Two M2.5 screws, 22 mm apart, come up through a stack of sheets and clamps on a drone and stand 4.8 mm proud of the top sheet. We need one piece that takes both threads and pulls the stack together.

Each screw is tightened to about 300 N. The top sheet is 1.6 mm phenolic laminate with 2.7 mm holes, and it shouldn't be crushed. The rotors shake everything at up to 8,000 rpm, and the fitter turns the screws from below with no hand free on top. The piece is in plain view, so it should look finished and have no sharp top edges. There is 37 mm of free height above the sheet. 8,000 a year.

One bar with two tapped holes replaces two nuts. Each screw stops the bar turning on the other, so nobody has to hold it from above.

It is milled from 6061-T6 flat bar. At 5 mm high it uses all 4.8 mm of screw, about ten turns of M2.5, and the tips stay just below its top. The ends are 6 mm round, centred on the holes. Each presses its 300 N on about 22 mm² of sheet, or 13 MPa, which the laminate bears.

Between the ends the bar narrows to 4.4 mm with 4.5 mm blends, since no screw needs metal there. A 0.8 mm chamfer takes the sharpness off the top edge. Orange anodising protects it and gives the finished look; the threads are plugged meanwhile. Thread lock deals with the shaking.

CAD program (build123d, mm):

```python
"""Cap bar."""

from build123d import *

M25 = 2.5
CLAMP_PITCH = 22
CAP_BAR_W, CAP_BAR_H, CAP_BAR_CHAMFER = 6, 5, 0.8
CAP_BAR_WAIST, CAP_BAR_BLEND = 4.4, 4.5


def cap_bar_outline():
    with BuildSketch() as outline:
        Rectangle(CAP_BAR_WAIST, CLAMP_PITCH)
        with GridLocations(0, CLAMP_PITCH, 1, 2):
            Circle(CAP_BAR_W / 2)
        fillet(outline.vertices().filter_by(lambda v: abs(v.Y) < CLAMP_PITCH / 2 - 1), CAP_BAR_BLEND)
    return outline.sketch


with BuildPart() as bar:
    extrude(cap_bar_outline(), CAP_BAR_H, dir=(0, 0, 1))
    chamfer(bar.edges().group_by(Axis.Z)[-1], CAP_BAR_CHAMFER)
    with GridLocations(0, CLAMP_PITCH, 1, 2):
        Hole(M25 / 2)

result = bar.part
```
